Datum: the tube's rear face; positive toward the motor.

- Function: holds a lead screw's bearings in line with the tube, and stops the rod at home.
- Tube: 15 mm bore, in front of 0.
- Neck: 13.5 mm bore, starts at 1.5 mm. Tube and neck have the same lobed outline: 20 mm round, ears of 3 mm radius at ±10.5 mm, blends of 2.5 mm radius, sensor pad 13.4 wide and 9.5 from the axis.
- Two M2.5 screws pass at ±10.5 mm.
- Bearings: two 4 x 9 x 4, from -2.5 to 5.5 mm, slid in by hand. Nothing inside 7.3 mm diameter may touch their ends.
- Retainer: M10 x 0.5 thread from 7.5 to 10.5 mm, with an 8.9 mm nose ahead.
- A 1.6 mm set screw at 11.5 mm must be reachable from the side.
- The rod's nut, 9 mm across flats, stops at -4 mm.
- Thrust: 87 N both ways.
- 1,500 a year.

Tube, screw and neck meet in this part, so concentricity decides how it is made. Free-cutting 303 stainless is turned. Rear pilot, bearing seat and thread come from one chucking, and the front pilot from a collet. The plate's outline is milled last.

The pilots are 14.97 and 13.47 mm, each 2.5 mm long. A 1.5 mm plate between them is clamped by the screws that hold the neck.

The seat is 9.01 mm, so the bearings slide in. A lip 1.5 mm thick with a 7.3 mm bore touches outer rings only, and its front face is the rod's stop. At the foot of the seat a relief, 9.3 mm by 0.5, clears the corner so that the ring lies flat.

The thread runs deeper than the retainer needs, which leaves room for the tap's lead. The part ends at 10.5 mm, just short of the set screw.

CAD program (FreeCAD, mm):

```python
"""Bearing housing.

Z runs toward the motor from the housing's front face, which lies at -4 mm from the brief's datum: the tube's rear face is at z = 4. Y points to the sensor pad.
"""

import math
import FreeCAD as App
import Part
from FreeCAD import Vector

OVERTRAVEL = 0.5  # from each end of the stroke to its hard stop
EDGE = 0.3  # lead-in chamfers
BREAK = 0.2  # chamfers on small pieces
SLIP = 0.03  # clearance of a pilot, off the shaft
M2_5 = 2.5
CLEAR = {M2_5: 2.7}
COLLAR_END = 13
WELD_RECESS = 0.3
TUBE_L = 58
GUIDE_BORE = 15  # H8
BLOCK_D = 20
EAR_SPAN, EAR_R, EAR_BLEND = 21, 3, 2.5
PAD_HEIGHT = 9.5  # the sensor's seat, from the axis
RING_L = 5.2
BELLOWS_L = 31
TAIL_L = 27
NUT_HEAD_T = 3
BEARING_OD = 9
BEARING_W = 4
BEARING_PLAY = 0.01  # seat G6 and journal g6: the rings slide in by hand and are clamped on their faces
ABUTMENT_D = 7.3  # bore of the housing's lip and of the retainer: they touch the outer rings only
RETAINER_THREAD = 10
RETAINER_PITCH = 0.5
RETAINER_L = 5
HOUSING_D, HOUSING_LIP_T = 12, 1.5
SEAT_RELIEF_D, SEAT_RELIEF_W = 9.3, 0.5  # clears the corner of bearing 684, so that its outer ring lies flat on the lip
HOUSING_TAP_DEPTH, HOUSING_CORE_DEPTH = 4.6, 5.4  # three pitches for the tap's lead beyond the retainer's thread
HOUSING_PILOT_L, HOUSING_PLATE_T = 2.5, 1.5  # the plate is clamped flush between tube and neck
ADAPTER_THREAD = 14
ADAPTER_PITCH = 0.5
NECK_BORE = ADAPTER_THREAD - ADAPTER_PITCH
SENSOR_W = 13.4
RING_X = WELD_RECESS
BELLOWS_X = RING_X + RING_L
DISC_X = BELLOWS_X + BELLOWS_L
TAIL_END_X = DISC_X + TAIL_L
HOUSING_X = TAIL_END_X + NUT_HEAD_T + OVERTRAVEL
BEARING_X = HOUSING_X + HOUSING_LIP_T
REAR_BEARING_X = BEARING_X + BEARING_W
RETAINER_X = REAR_BEARING_X + BEARING_W
TUBE_END_X = COLLAR_END + TUBE_L
HOUSING_L = RETAINER_X + RETAINER_L - HOUSING_X


def stepped(start, *steps):
    """A stepped shaft or bore from z = start; each step is (diameter, z at its end)."""
    cylinders = []
    for d, z in steps:
        cylinders.append(Part.makeCylinder(d / 2, z - start, Vector(0, 0, start)))
        start = z
    return cylinders[0].multiFuse(cylinders[1:])


def rims(part, *places):
    """The circular edges about Z at each (diameter, z)."""
    circles = [e for e in part.Edges if isinstance(e.Curve, Part.Circle)]
    return [e for e in circles for d, z in places if abs(2 * e.Curve.Radius - d) < 1e-4 and (e.Curve.Center - Vector(0, 0, z)).Length < 1e-4]


def pair(span):
    return [(span / 2, 0), (-span / 2, 0)]


def arc(start, middle, end):
    return Part.Arc(start, middle, end).toShape()


def blend(start, end, centre):
    """The short arc of radius EAR_BLEND about centre."""
    middle = centre + (start + end - centre * 2).normalize() * EAR_BLEND
    return arc(start, middle, end)


def lobed():
    """The outline that tube, bearing housing and neck share: a ring that blends into two ears and the sensor's pad."""
    r, ear = BLOCK_D / 2, Vector(EAR_SPAN / 2, 0, 0)
    reach = r + EAR_BLEND  # from the axis to a blend's centre
    ear_angle = math.acos((reach**2 + ear.x**2 - (EAR_R + EAR_BLEND) ** 2) / (2 * reach * ear.x))
    pad_angle = math.acos((SENSOR_W / 2 + EAR_BLEND) / reach)
    below, above, pad = (Vector(math.cos(angle), math.sin(angle), 0) for angle in (-ear_angle, ear_angle, pad_angle))
    ear_start, ear_end = (ear + (ray * reach - ear).normalize() * EAR_R for ray in (below, above))
    pad_foot = Vector(SENSOR_W / 2, pad.y * reach, 0)
    pad_corner = Vector(SENSOR_W / 2, PAD_HEIGHT, 0)
    side = [
        blend(below * r, ear_start, below * reach),
        arc(ear_start, ear + Vector(EAR_R, 0, 0), ear_end),
        blend(ear_end, above * r, above * reach),
        arc(above * r, (above + pad).normalize() * r, pad * r),
        blend(pad * r, pad_foot, pad * reach),
        Part.LineSegment(pad_foot, pad_corner).toShape(),
    ]
    other_side = [e.mirror(Vector(0, 0, 0), Vector(1, 0, 0)) for e in reversed(side)]
    bottom = arc(Vector(-below.x * r, below.y * r, 0), Vector(0, -r, 0), below * r)
    top = Part.LineSegment(pad_corner, Vector(-SENSOR_W / 2, PAD_HEIGHT, 0)).toShape()
    return Part.Face(Part.Wire([bottom] + side + [top] + other_side))


plate_z, front_d, rear_d = TUBE_END_X - HOUSING_X, GUIDE_BORE - SLIP, NECK_BORE - SLIP
front_z, rear_z, core_z = plate_z - HOUSING_PILOT_L, plate_z + HOUSING_PLATE_T + HOUSING_PILOT_L, HOUSING_L - HOUSING_CORE_DEPTH
seat_d = BEARING_OD + BEARING_PLAY

housing = stepped(0, (HOUSING_D, front_z), (front_d, plate_z), (rear_d, rear_z), (HOUSING_D, HOUSING_L))
plate = lobed().translated(Vector(0, 0, plate_z)).extrude(Vector(0, 0, HOUSING_PLATE_T))
housing = housing.fuse(plate).removeSplitter()
bore = stepped(0, (ABUTMENT_D, HOUSING_LIP_T), (SEAT_RELIEF_D, HOUSING_LIP_T + SEAT_RELIEF_W), (seat_d, core_z),
               (RETAINER_THREAD - RETAINER_PITCH, HOUSING_L - HOUSING_TAP_DEPTH), (RETAINER_THREAD, HOUSING_L))
housing = housing.cut(bore).removeSplitter()
housing = housing.makeChamfer(EDGE, rims(housing, (front_d, front_z), (rear_d, rear_z), (RETAINER_THREAD, HOUSING_L)))
housing = housing.makeChamfer(BREAK, rims(housing, (HOUSING_D, 0), (HOUSING_D, HOUSING_L), (seat_d, core_z)))
for x, y in pair(EAR_SPAN):
    housing = housing.cut(Part.makeCylinder(CLEAR[M2_5] / 2, HOUSING_L, Vector(x, y, 0)))

result = housing
Part.show(result)
```
